Middle housing of an 80 mm servo motor: it holds the stator, joins the two end brackets and carries most of 83 W of heat to the front. 30,000 a year.

Datum: the front joint face, on the motor's axis.
- Front bracket: spigot 74.97 across, 3.5 long.
- Stator core: 76.1 outside, 63 long, front face at 15.5. Torque up to 7.1 N m. A 2 × 20 pin in a notch at 15° sets its angle.
- Rear bracket: joint at 82.5, spigot 76.02 across, 2.8 long.
- Four M4 tie screws run through at (±20.7, ±36), 1.9 kN each.
- Four M6 mounting screws stand on a 90 circle at 45°. Their 10 mm heads and a straight key must pass outside.

Stay within 80 × 80. The housing reaches about 100 °C.

One section from end to end calls for an extrusion, here in 6063-T6. A casting's 1° of draft over 82.5 mm would take 1.4 mm from walls that are about 2.

The mounting heads reach in to a radius of 40, so the corners are hollow and the belly has a radius of 39.7. Upright arms 49 wide hold the tie screws in 4.5 mm holes that run the full length. The wall between hole and stator is 1.3, the tightest spot.

Stator seat and both registers are bored in one clamping, which keeps the brackets in line. The seat is 76, so the core is shrunk in with 0.1. Heating by 77 K takes 0.07 of that, and the groove for the pin therefore stays as a second hold. The front register is 75, which leaves a 0.5 shoulder that stops the core at 15.5. The rear spigot fits the end of the stator's seat, slightly opened by the shrinking.

The part in CadQuery (millimetres):

```python
"""Frame."""

import math
import cadquery as cq

FLANGE = 80
FRAME_AT = 12.5
REAR_AT = 95
TOP_W, SIDE_H, STEP_W, STEP_H, BELLY_R = 49, 46, 68, 51, 39.7
TOP_R, SIDE_R, STEP_R, ROOT_R = 2.5, 2, 1.6, 0.8
TIE_X = 20.7
TIE_Y = 36
TIE_HOLE = 4.5
LEAD_IN = 0.5
FRONT_SPIGOT_D = 75
STATOR_KEY_ANGLE = 15
KEY_GROOVE_W = 2.4
SPIGOT_LEAD = 0.3
STATOR_D = 76
STACK_AT = 28


def four(x, y):
    return [(x, y), (-x, y), (-x, -y), (x, -y)]


TIES = four(TIE_X, TIE_Y)


def half_section(*points):
    """Half of a round piece's section, as (radius, z), to revolve about z."""
    return cq.Workplane("XZ").polyline(points).close()


def rounded_block(width, height, length, radius):
    return cq.Workplane("XY").rect(width, height).extrude(length).edges("|Z").fillet(radius)


def body(length):
    """The cross that all housings share: its hollow corners let a key reach the mounting screws."""
    x, y, r = TOP_W / 2, STEP_H / 2, BELLY_R
    roots = [(STEP_W / 2, SIDE_H / 2), (math.sqrt(r * r - y * y), y), (x, math.sqrt(r * r - x * x))]

    def at_root(edge):
        c = edge.Center()
        return any(math.dist((abs(c.x), abs(c.y)), root) < 0.01 for root in roots)

    return (
        rounded_block(TOP_W, FLANGE, length, TOP_R)
        .union(rounded_block(FLANGE, SIDE_H, length, SIDE_R))
        .union(rounded_block(STEP_W, STEP_H, length, STEP_R))
        .union(cq.Workplane("XY").circle(BELLY_R).extrude(length))
        .edges("|Z")
        .filter(at_root)
        .fillet(ROOT_R)
    )


def frame_bore():
    """The frame's bore from the rear, as (radius, z): stator seat, its shoulder, and the front register."""
    length, shoulder = REAR_AT - FRAME_AT, STACK_AT - FRAME_AT
    return [(STATOR_D / 2 + SPIGOT_LEAD, length), (STATOR_D / 2, length - SPIGOT_LEAD), (STATOR_D / 2, shoulder), (FRONT_SPIGOT_D / 2, shoulder),
            (FRONT_SPIGOT_D / 2, LEAD_IN), (FRONT_SPIGOT_D / 2 + LEAD_IN, 0)]


def key_groove():
    """Runs the frame's length. Its pin clocks the stator, and backs up the shrink fit, of which the rated heat takes 0.07."""
    return (
        cq.Workplane("XY")
        .transformed(rotate=(0, 0, STATOR_KEY_ANGLE))
        .center(STATOR_D / 2 - KEY_GROOVE_W / 2, 0)
        .slot2D(2 * KEY_GROOVE_W, KEY_GROOVE_W)
    )


length = REAR_AT - FRAME_AT
result = (
    body(length)
    .cut(half_section((0, length), *frame_bore(), (0, 0)).revolve(360, (0, 0, 0), (0, 1, 0)))
    .cut(key_groove().extrude(length))
    .cut(cq.Workplane("XY").pushPoints(TIES).circle(TIE_HOLE / 2).extrude(length))
)
```
